Each exhaust port of an air valve gets an adjustable throttle. This is its fixed half. Datum: the edge where the needle shuts, counted outward.

- Port: Rp1/4, full thread 9.4 mm deep.
- Needle: a cone of 7 degrees a side, 14 in all, that shuts at 3 mm across. When shut, its M10 x 1 thread starts at 4.7 mm. It opens by 4 mm.
- A 2 mm pin, 11 long, crosses the needle at 3 mm when shut. It must be fitted with the needle in place, and must stop the needle at full opening.
- A lock nut, 13 mm across flats, bears on the outer end.
- A neighbouring fitting leaves 8.8 mm of room round the axis.
- Air to 0.7 MPa leaves to the open.
- 6,000 a year.

Fully open, the pin's centre is at 7 mm and its outer side at 8. There I end the inner chamber, 11.6 across, and the shoulder stops the pin. A 5 mm vent crosses the chamber at 5 mm, which is mid-travel, so the pin goes in through the vent and then turns with the needle inside the chamber.

Beyond the chamber, 4.7 mm of M10 x 1 guide the needle. The seat is a reamed 3 mm hole only 1.5 long, fed by a 7 mm inlet.

Outside is an R1/4 taper thread, which seals in the port with sealant, and a hexagon 14 across flats. Its corners reach 8.1 mm, inside the 8.8 allowed. The wall beside the chamber is 1.2 at the flats and 0.9 at its thinnest, where the chamber begins. That 0.9 holds only where there is no thread, which is 0.86 deep: the full thread must end 9.7 mm from the inner end and run out within the next 1 mm, before the chamber.

Brass C360 cuts cleanly and doesn't rust. Hexagon bar saves milling the flats; the rest is turned, and the vent drilled in a jig.

CAD program (CadQuery, mm):

```python
"""Throttle body. z runs outward from the valve's axis; the brief's datum, the edge where the needle shuts, is at z = 18.8."""

import math
import cadquery as cq

PIPE_D = 13.16
PIPE_GAUGE = 6
PIPE_TAPER = 16
THROTTLE_AF = 14
THROTTLE_FROM = 10
THROTTLE_HEX = (21, 31.5)
THROTTLE_VENT, THROTTLE_VENT_AT, THROTTLE_THREAD, THROTTLE_PITCH = 5, 23.8, 10, 1
THROTTLE_INLET, THROTTLE_BORE, THROTTLE_SEAT = (7, 17.3), 3, 18.8
THROTTLE_TRAVEL = 2
STOP_PIN_D = 2
THROTTLE_CHAMBER = (11.6, 20.7, THROTTLE_VENT_AT + THROTTLE_TRAVEL + STOP_PIN_D / 2)


def lean(height, angle):
    return height * math.tan(math.radians(angle))


def hex_outline(across_flats, start, end):
    """The turned outline of a hexagon: a 30 degree chamfer takes off the corners at both ends."""
    flat, corner = across_flats / 2 - 0.2, across_flats / math.sqrt(3) + 0.1
    cut = lean(corner - flat, 30)
    return [(flat, start), (corner, start + cut), (corner, end - cut), (flat, end)]


def pipe_taper(z):
    """The crest (r, z) of the throttle's R1/4 thread."""
    return PIPE_D / 2 + (z - THROTTLE_FROM - PIPE_GAUGE) / PIPE_TAPER / 2, z


THROTTLE_OUTSIDE = [(pipe_taper(THROTTLE_FROM)[0] - 0.9, THROTTLE_FROM), pipe_taper(THROTTLE_FROM + 0.9), pipe_taper(THROTTLE_HEX[0]), *hex_outline(THROTTLE_AF, *THROTTLE_HEX)]

end = THROTTLE_HEX[1]

# The stepped passage, from the outer end down to the inlet
THROTTLE_INSIDE = [
    (THROTTLE_THREAD / 2, end),
    (THROTTLE_THREAD / 2, THROTTLE_CHAMBER[2]),
    (THROTTLE_CHAMBER[0] / 2, THROTTLE_CHAMBER[2]),
    (THROTTLE_CHAMBER[0] / 2, THROTTLE_CHAMBER[1]),
    ((THROTTLE_THREAD - THROTTLE_PITCH) / 2, THROTTLE_CHAMBER[1]),
    ((THROTTLE_THREAD - THROTTLE_PITCH) / 2, THROTTLE_SEAT),
    (THROTTLE_BORE / 2, THROTTLE_SEAT),
    (THROTTLE_BORE / 2, THROTTLE_INLET[1]),
    (THROTTLE_INLET[0] / 2, THROTTLE_INLET[1]),
    (THROTTLE_INLET[0] / 2, THROTTLE_FROM),
]

hexagon = cq.Workplane("XY").polygon(6, 2 * THROTTLE_AF / math.sqrt(3)).extrude(end)
vent = (
    cq.Workplane("XZ", origin=(0, 0, THROTTLE_VENT_AT))
    .circle(THROTTLE_VENT / 2)
    .extrude(THROTTLE_AF, both=True)
)

body = (
    cq.Workplane("XZ")
    .polyline(THROTTLE_OUTSIDE + THROTTLE_INSIDE)
    .close()
    .revolve(360, (0, 0), (0, 1))
    .intersect(hexagon)
    .cut(vent)
)

result = body
```
